Under a low transport module, a floor has to close the frame between a cross plate at x = −202 mm and the nose at x = 231, and carry a 5.8 kg battery and a 5.2 kg power pack, which should go in and out together with it. Frame edges lie at z = 22 along y = −229, −43.5 and 42, and the space left of y = 48 must stay open for a jack; the battery's feet have M5 threads at x 47 and 167, y −195 and −75, the pack's at x −117 and −93, y −190 and −100. At the nose a lid and, left of y = −41, a camera housing end at z = 36, between a side plate at y = −219 and a wall at y = 36. The floor below, at z = 0, is concrete, 16 mm must stay free over it, and 60 are built a year.

Eleven kilograms on a sheet held along three frame edges is a light load, while height is scarce, so the plate is 2 mm 5052, laser-cut, bent once and powder-coated. Its underside is at z = 20, and the button heads leave about 17 mm to the ground.

Battery and pack are screwed to it first, with four M5 each through 5.5 mm holes. The loaded plate then goes up from below and is held by ten M5 screws. Those holes are 6.6 mm wide, which takes up bending tolerance and lets the sheet slide when the frame flexes.

The front edge is bent up to z = 35.5. This lip closes the nose to within 0.5 mm of the lid and the camera housing, and stiffens the edge. It is notched at both ends, where side plate and wall run through to the nose.

CAD program (FreeCAD, mm):

```python
"""Belly plate."""

import FreeCAD as App
import Part
from FreeCAD import Vector
from math import sqrt

SIDE_IN = 219
SIDE_OUT = 239
BELLY = 22
NOSE_X = 231
CROSS_FRONT = -202
CHANNEL = 36
SLOT_Y = 48
SPINE_Y = -51
WALL_MID, SPINE_MID, SIDE_MID = (CHANNEL + SLOT_Y) / 2, (SPINE_Y - CHANNEL) / 2, (SIDE_IN + SIDE_OUT) / 2
SHEET = 2
LID_BOTTOM = 36


def folded(thickness, x0, x1, z0, z1, y):
    """The section of a sheet bent up at x1; the inner radius is one thickness."""
    inner, outer = thickness, 2 * thickness
    bend = Vector(x1 - outer, y, z0 + outer)
    middle = Vector(1, 0, -1) / sqrt(2)

    a = Vector(x0, y, z0)
    b = Vector(bend.x, y, z0)
    c = Vector(x1, y, bend.z)
    d = Vector(x1, y, z1)
    e = Vector(x1 - thickness, y, z1)
    f = Vector(x1 - thickness, y, bend.z)
    g = Vector(bend.x, y, z0 + thickness)
    h = Vector(x0, y, z0 + thickness)
    edges = [
        Part.LineSegment(a, b).toShape(),
        Part.Arc(b, bend + middle * outer, c).toShape(),
        Part.LineSegment(c, d).toShape(),
        Part.LineSegment(d, e).toShape(),
        Part.LineSegment(e, f).toShape(),
        Part.Arc(f, bend + middle * inner, g).toShape(),
        Part.LineSegment(g, h).toShape(),
        Part.LineSegment(h, a).toShape(),
    ]
    return Part.Face(Part.Wire(edges))


def block(x0, x1, y0, y1, z0, z1):
    return Part.makeBox(x1 - x0, y1 - y0, z1 - z0, Vector(x0, y0, z0))


CLEARANCE = {5: 5.5, 6: 6.6}


def clearance(d, length, points, wide=False):
    """The clearance holes of a row of screws, up from the heads' seats.

    Wide holes take up the tolerance of bent sheet, and let it slide when the frame flexes.
    """
    hole = CLEARANCE[d + wide]
    return [Part.makeCylinder(hole / 2, length, Vector(*point)) for point in points]


def square(u, v, spacing):
    return [(u + a * spacing / 2, v + b * spacing / 2) for b in (-1, 1) for a in (-1, 1)]


BELLY_SCREWS = [(x, y, BELLY - SHEET) for y, row in ((-SIDE_MID, (-180, -80, 60, 215)), (WALL_MID, (-150, -30, 90, 180)), (SPINE_MID, (-150, 90))) for x in row]
BATTERY_SCREWS = [(*spot, BELLY - SHEET) for spot in square(107, -135, 120)]
PACK_SCREWS = [(x, y, BELLY - SHEET) for x in (-117, -93) for y in (-190, -100)]

low = BELLY - SHEET
section = folded(SHEET, CROSS_FRONT, NOSE_X, low, LID_BOTTOM - 0.5, -SIDE_OUT)
plate = section.extrude(Vector(0, SLOT_Y + SIDE_OUT, 0))
plate = plate.cut(block(NOSE_X - 8, NOSE_X + 1, -SIDE_OUT - 1, 0.5 - SIDE_IN, 0, 50))
plate = plate.cut(block(NOSE_X - 8, NOSE_X + 1, CHANNEL - 0.5, SLOT_Y + 1, 0, 50))
holes = clearance(5, 10, BELLY_SCREWS, wide=True)
holes += clearance(5, 10, BATTERY_SCREWS)
holes += clearance(5, 10, PACK_SCREWS)
plate = plate.cut(Part.makeCompound(holes))

result = plate
Part.show(result)
```
